- Journal on which a robot wrist swings in its fork, opposite the reducer that drives it. A drive shaft passes through its middle at its own speed.
- Datum: the wrist's side face, on the swing axis; outward is positive.
- Wrist: a 35 mm bore, free for 8 mm inward, and four M3 threads on a 42 mm circle.
- Fork: a 50 × 65 × 7 mm ball bearing, from 5 to 12 mm out. Its outer ring floats. A retaining plate with a 61 mm opening lies outside it, and a belt runs beyond 16 mm.
- Shaft: 8 mm, on two 8 × 19 × 6 mm bearings that belong as far apart as the room allows, since the belt pulls on its outer end.
- Grease inside the wrist must not reach the belt; an 8 × 16 × 7 mm lip seal is given.
- About 200 N radial. 1,000 a year.

Three things share one axis here: a spigot, a journal and a shaft's bearings. Turning the part from one bar keeps them concentric. C45 steel gives the journal a firm seat for a pressed inner ring.

Outside, the spigot is 34.96 mm over 8 mm, the journal 50.01 mm, and a 53 mm collar from 12 to 15 mm stops the bearing. The collar passes the retaining plate's opening and ends 1 mm short of the belt's space.

Inside, a 19.02 mm seat at each end takes a shaft bearing, which puts their centres 17 mm apart. The 0.02 mm is for retaining compound, so the outer rings slide in and nothing is pressed through the balls. Between the seats a 16 mm bore holds the lip seal. The seal's rubber is up to 0.3 mm larger than this bore, and a sharp edge would shave it as it is pressed in, so the bore's outer end has a lead-in 1 mm long that opens to 16.6 mm. The journal's edge next to the wrist has a 0.5 mm chamfer, over which the bearing's ring is pressed on.

Four M3 screws go through from outside. Their heads sink 3 mm into the collar, and 2.3 mm of metal remains between the screw holes and the journal's surface, or 1.8 mm at its chamfer. The spigot has 0.04 mm of play and no seal of its own, so grease could creep past it and out along the screws to the belt. Spigot and flange face are therefore coated with flange sealant when the part is fitted. It goes on clean, dry metal, and cures before the wrist is filled with grease.

The part in CadQuery (millimetres):

```python
"""Trunnion."""

import cadquery as cq

CLEAR = {3: 3.4, 4: 4.5, 5: 5.5, 6: 6.6, 8: 9, 10: 11, 12: 13.5, 16: 18}
LEAD_IN = 0.5
SLIP = 0.04  # play of the spigot; flange sealant fills it and coats the flange face
TIGHT = 0.01
BOND_LINE = 0.02  # play of a seat with retaining compound
FORK_BEARING = (50, 65, 7)
TRUNNION_SCREWS = (42, 4, 45)  # circle, count, start angle
TRUNNION_D = 35
TRUNNION_IN = 8
TRUNNION_OUT = 15
CROSS_BEARING = (8, 19, 6)
SEAL_LEAD = (16.6, 1)  # lead-in of the seal's bore: width at its mouth, length

spigot_r = (TRUNNION_D - SLIP) / 2
journal_r = (FORK_BEARING[0] + TIGHT) / 2
flange_r = 53 / 2
seat_r = (CROSS_BEARING[1] + BOND_LINE) / 2
bore_r = 16 / 2
inner_seat_end = CROSS_BEARING[2] - TRUNNION_IN
outer_seat_end = TRUNNION_OUT - CROSS_BEARING[2]

# corners (radius, z)
TRUNNION_OUTSIDE = [
    (spigot_r - LEAD_IN, -TRUNNION_IN),
    (spigot_r, -TRUNNION_IN + LEAD_IN),
    (spigot_r, 0),
    (journal_r - LEAD_IN, 0),  # chamfers the journal's edge for the pressed ring
    (journal_r, LEAD_IN),
    (journal_r, 12),
    (flange_r, 12),
    (flange_r, TRUNNION_OUT - LEAD_IN),
    (flange_r - LEAD_IN, TRUNNION_OUT),
]
TRUNNION_INSIDE = [
    (seat_r + LEAD_IN, -TRUNNION_IN),
    (seat_r, -TRUNNION_IN + LEAD_IN),
    (seat_r, inner_seat_end),
    (bore_r, inner_seat_end),
    (bore_r, outer_seat_end - SEAL_LEAD[1]),
    (SEAL_LEAD[0] / 2, outer_seat_end),  # the seal goes in from outside
    (seat_r, outer_seat_end),
    (seat_r, TRUNNION_OUT - LEAD_IN),
    (seat_r + LEAD_IN, TRUNNION_OUT),
]

circle, count, start = TRUNNION_SCREWS

trunnion = (
    cq.Workplane("XZ")
    .polyline(TRUNNION_OUTSIDE + TRUNNION_INSIDE[::-1])
    .close()
    .revolve(360, (0, 0), (0, 1))
    .faces(">Z")
    .workplane(origin=(0, 0, 0))
    .polarArray(circle / 2, start, 360, count)
    .cboreHole(CLEAR[3], 6, 3)
)

result = trunnion
```
